We need the body of a robot vacuum's right wheel arm, holding motor and gears. Datum: motor axis, which is also the pivot, at the motor's face; x toward the axle, h up, z outward.

Motor: 24.4 mm, behind z 0, with a 6.2 mm boss and M3 holes at h ±8.5. Its surround turns in a 28.6 mm seat, z -2.4 to -0.4. Gears up to 24 mm across run on 2 x 16 mm pins at x 15, 30, 45; their lower faces lie at z 2.6, 7.1, 11.6. The lid closes at z 20.7, its pin holes end at z 17.0, 19.5, 21.8, and 2.2 mm screws come at x 8 and 54, h ±15.3. The axle, x 60, has a bush 8 mm across, z 7-11.

A spring pulls toward the axle with 8.1 N at h 31, z 1. The housing roof is at h 18-20; its window for the spring's horn runs from x -5.5 to 10.6, z -0.2 to 19.3, and on to x 15.6 below z 2.5. With the wheel up, the arm must rest on a stop at x 52-56, h 17.8, z 0.5-5. At 25° of drop, the arm must stop on an edge at x 10.6, h 20, z 2.5-19, and by then have pushed a drop switch's lever, at h 21.3-24.5, z 17, to x 12.3, where it trips at the latest. Wheel load 11 N, thrust 11 N. 60,000 yearly.

Gear centres, pivot and axle must keep their distances, so one ABS moulding carries them all. It is a trough with round ends of 14.2 mm radius, 2 mm thick at the floor and about 1.6 mm at the mouth.

A collar 6 mm long round the motor serves as the pivot journal, 28.4 mm outside. That puts the motor's weight on the pivot, where it doesn't swing. Three bosses of 4.8 mm stop 0.12 mm short of the gears. Their blind holes start at z 0.9, 3.4 and 5.7, so the lid shuts the pins in with 0.1 mm of play.

Four straight crush ribs grip the bush, which spares a tight bore. The horn is a 2 mm plate with a 1.6 mm eye for the spring. A blade 2.4 mm thick stands across it, stiffens it and meets the housing's edge at full drop. By then its top has pushed the drop switch's lever to x 12.4, only 0.1 mm past the latest trip point. The lid's screws sit in four outside bosses, clear of the gears. The upper one at x 54 also meets the stop that holds the arm when the wheel is up.

The model, in CadQuery:

```python
"""Right gear case. It is built as the left one and then mirrored, so the brief's h is -y in the result."""

import math
import cadquery as cq

DRAFT = 0.6  # on walls, ribs and bosses
CORNER = 1  # radius of the inside corners between walls
SMALL_PILOT = 1.75
MODULE = 0.6
PINION_TEETH = 13
GEAR_TEETH = 37
CENTRES = MODULE * (PINION_TEETH + GEAR_TEETH) / 2
ARM_L = 4 * CENTRES
GEAR_Z = 2.6
GEAR_STEP = 4.5
PIN_D = 2
END_PLAY = 0.12
PIN_Z = (0.9, 3.4, 5.7)  # the gears' pins are shut in between blind holes
CASE_R, CASE_T, CASE_DEPTH, COLLAR_L = 14.2, 2, 20.7, 6
CASE_SCREWS = [(x, s * 15.3) for x in (8, ARM_L - 6) for s in (1, -1)]
BUSH_D, BUSH_L, BUSH_Z = 8, 4, 7
MOTOR_D = 24.4
MOTOR_SCREW_PITCH = 17
HORN_T, EYE_H, EYE_D = 2.4, 31, 1.6
SIDES = (1, -1)  # the two sides of the motor's axis, above and below


def cones(d, z0, z1, places=((0, 0),)):
    """Round solids, d across at z0, that narrow toward z1."""
    h = abs(z1 - z0)
    cone = cq.Solid.makeCone(
        d / 2, d / 2 - h * math.tan(math.radians(DRAFT)), h, cq.Vector(0, 0, 0), cq.Vector(0, 0, z1 - z0)
    )
    return cq.Workplane(origin=(0, 0, z0)).pushPoints(list(places)).eachpoint(lambda loc: cone.moved(loc), True)


def case_outline(z, inset=0):
    r = CASE_R - inset
    return cq.Workplane(origin=(ARM_L / 2, 0, z)).slot2D(ARM_L + 2 * r, 2 * r)


def gear_places():
    """Each compound gear's place along the arm, the height of its lower face, and that of its pin's foot."""
    return [((k + 1) * CENTRES, GEAR_Z + k * GEAR_STEP, foot) for k, foot in enumerate(PIN_Z)]


def make_left_gear_case():
    motor_screws = [(0, s * MOTOR_SCREW_PITCH / 2) for s in SIDES]
    pocket = (
        case_outline(CASE_DEPTH, CASE_T - 0.2)
        .extrude(CASE_T - CASE_DEPTH, taper=DRAFT)
        .faces("<Z").edges().fillet(CORNER)
    )
    case = (
        case_outline(0)
        .extrude(CASE_DEPTH, taper=DRAFT)
        .union(cones(5, 0, CASE_DEPTH, CASE_SCREWS))
        .cut(pocket)
        .union(cones(2 * CASE_R, 0, -COLLAR_L))  # inner trunnion, round the motor
        .cut(cones(MOTOR_D + 0.5, -COLLAR_L, 0).faces(">Z").edges().fillet(0.9))
    )
    for x, z, foot in gear_places():
        case = case.union(cones(4.8, CASE_T, z - END_PLAY, [(x, 0)]))
        case = case.cut(cq.Workplane(origin=(x, 0, foot)).circle((PIN_D + 0.05) / 2).extrude(z - foot))

    # seat of the bush at the axle's inner end
    axle = [(ARM_L, 0)]
    case = case.union(cones(BUSH_D + 3.6, CASE_T - 1, BUSH_Z + BUSH_L, axle))
    foot_edge = cq.selectors.BoxSelector(
        (ARM_L - 7, -7, CASE_T - 0.1), (ARM_L + 7, 7, CASE_T + 0.1), boundingbox=True
    )
    case = case.edges(foot_edge).fillet(CORNER)

    # a drafted bore round the axle, with straight ribs that grip what is pressed in
    rib_in, rib_out = BUSH_D / 2 - 0.045, BUSH_D / 2 + 1
    ribs = (
        cq.Workplane(origin=(ARM_L, 0, BUSH_Z))
        .polarArray((rib_in + rib_out) / 2, 0, 360, 4)
        .rect(rib_out - rib_in, 1)
        .extrude(BUSH_L - 0.6)
    )
    case = (
        case.cut(cones(BUSH_D + 0.3, BUSH_Z + BUSH_L, BUSH_Z, axle))
        .union(ribs)
        .cut(cones(BUSH_D - 1.6, BUSH_Z, CASE_T, axle))
    )

    # horn for the spring
    horn = (
        cq.Workplane()
        .polyline([
            (-5, CASE_R - 2),
            (5, CASE_R - 2),
            (EYE_D / 2, EYE_H - 3.4),
            (EYE_D / 2, EYE_H + 1),
            (-3.4, EYE_H + 1),
        ])
        .close()
        .extrude(CASE_T)
        .edges(cq.selectors.NearestToPointSelector((-3.4, EYE_H + 1, CASE_T / 2)))
        .fillet(1)
    )
    eye = cq.Workplane(origin=(0, EYE_H, 0)).circle((EYE_D + 2.8) / 2).extrude(CASE_T)
    y0, y1 = CASE_R - 1, EYE_H - 3.6
    web = (
        cq.Workplane(origin=(0, (y0 + y1) / 2, CASE_T))
        .rect(HORN_T, y1 - y0)
        .extrude(CASE_DEPTH - 2 - CASE_T, taper=DRAFT)
    )
    case = case.union(horn).union(eye).union(web)

    return (
        case.cut(cq.Workplane(origin=(0, EYE_H, 0)).circle(EYE_D / 2).extrude(CASE_T))
        .cut(cq.Workplane().circle(6.3 / 2).extrude(CASE_T))
        .cut(cq.Workplane().pushPoints(motor_screws).circle(3.2 / 2).extrude(CASE_T))
        .cut(cones(SMALL_PILOT, CASE_DEPTH, CASE_DEPTH - 7, CASE_SCREWS))
        .cut(cones(2.4, 0, CASE_DEPTH - 8.5, CASE_SCREWS))
    )


result = make_left_gear_case().mirror("XZ")
```
